Each drive motor of a toy robot needs a small gear on its shaft. Axial sizes count from the motor's front face.

- Shaft: steel, knurled, 2.0 mm across, ending at 4.2.
- The motor's bearing boss stands out to 1.6.
- Mate: a wheel of 30 teeth, module 0.5, shifted -0.4, at 9.7 mm centres, from 2.6 to 4.1; reduction 3.33:1.
- On half of the motors another wheel turns past the shaft's end, starting at 4.9.
- The motor is fitted with the gear already on it, through a 6.2 mm hole.
- 11,000 rpm, torque up to 0.0018 N m, no slip on the shaft.
- 120,000 a year, fitted with a hand press.

The ratio gives nine teeth. Cut plainly, so few would be badly undercut, so I shift them by +0.4 module. The tips are then 5.8 mm across and still pass the 6.2 mm hole. About 0.8 mm of wall remains between the 3.55 mm root circle and the bore.

The gear is acetal, which runs quietly at 11,000 rpm. The bore is 1.96 mm, 0.04 tight on the shaft, and the knurl adds to the grip. The tooth force is only 0.0018 / 0.00225 = 0.8 N.

I make it 2 mm long and press it flush with the shaft's end. It then spans the 1.5 mm wide mate and stays 0.6 mm off the motor's boss and 0.7 mm off the passing wheel. That leaves room for the scar of a pin gate on its face, whichever way round it is pressed on. There is no hub or flange, so it can't be fitted wrongly.

The model, in OpenSCAD:

```openscad
// Motor pinion. Its inner face lies on z = 0, which is 2.2 in front of the motor's front face once it is fitted.
// The tracks in MESHES count from 12.5 behind the motor's front face.

$fn = 96;

// gear module, pinion teeth, wheel teeth, wheel shift, centres, track
MESHES = [
    [0.5,  9, 30, -0.4,  9.7,  [15.1, 16.6]],
    [0.5, 10, 30, -0.4,  9.95, [17.4, 19.1]],
    [0.5, 10, 30, -0.4,  9.95, [19.6, 22.7]],
    [0.7, 10, 20,  0,   10.7,  [23.5, 27.8]]
];  // from the motor on: 60 to 1
PINION_SHIFT = 0.4;  // in modules, as the next three
FINE_BACKLASH = 0.14;
FINE_DEDENDUM = 1.35;
ROOT_ROUND = 0.4;
PINION_L = 2;
MOTOR_SHAFT = 2;
ARC_STEPS = 12;
eps = 0.01;

// Points of the arc from a through b to c, for arcs of less than half a turn.
function arc(a, b, c) =
    let (
        u = b - a,
        v = c - a,
        uu = u * u,
        vv = v * v,
        centre = a + [v.y * uu - u.y * vv, u.x * vv - v.x * uu] / (2 * cross(u, v)),
        from = a - centre,
        to = c - centre,
        start = atan2(from.y, from.x),
        sweep = atan2(cross(from, to), from * to)
    )
    [for (i = [0 : ARC_STEPS])
        let (angle = start + sweep * i / ARC_STEPS)
        centre + norm(from) * [cos(angle), sin(angle)]];

// Involute teeth of 20 degrees, one of them centred on +x. The lowest root_round modules of each gap are one arc.
module tooth_outline(teeth, size, backlash, shift, dedendum, root_round) {
    pitch = size * teeth / 2;
    pressure = 20;
    base = pitch * cos(pressure);
    // a shifted pinion loses a tenth of a module, which keeps a land on the tips
    tip = pitch + size * (1 + shift) - (shift > 0 ? size / 10 : 0);
    root = pitch - size * (dedendum - shift);
    thick = (size * (PI / 2 + 2 * shift * tan(pressure)) - backlash) / (2 * pitch) * 180 / PI;
    low = root + size * root_round;
    foot = max(base, low);
    middle = (foot + tip) / 2;

    function involute(angle) = tan(angle) * 180 / PI - angle;

    function flank(r, k, side) =
        let (angle = 360 * k / teeth
                     + side * (thick + involute(pressure) - involute(acos(min(base / r, 1)))))
        r * [cos(angle), sin(angle)];

    polygon([for (k = [0 : teeth - 1]) each concat(
        arc(flank(foot, k, -1), flank(middle, k, -1), flank(tip, k, -1)),
        arc(flank(tip, k, 1), flank(middle, k, 1), flank(foot, k, 1)),
        arc(flank(low, k, 1), flank(root, k + 0.5, 0), flank(low, k + 1, -1))
    )]);
}

module pinion_teeth(mesh) {
    tooth_outline(mesh[1], mesh[0], FINE_BACKLASH * mesh[0], PINION_SHIFT, FINE_DEDENDUM, ROOT_ROUND);
}

module pinion() {
    difference() {
        linear_extrude(PINION_L)
            pinion_teeth(MESHES[0]);
        // 0.04 tight on the shaft, and pressed flush with its end
        translate([0, 0, -eps])
            cylinder(r = MOTOR_SHAFT / 2 - 0.02, h = PINION_L + 2 * eps);
    }
}

pinion();
```
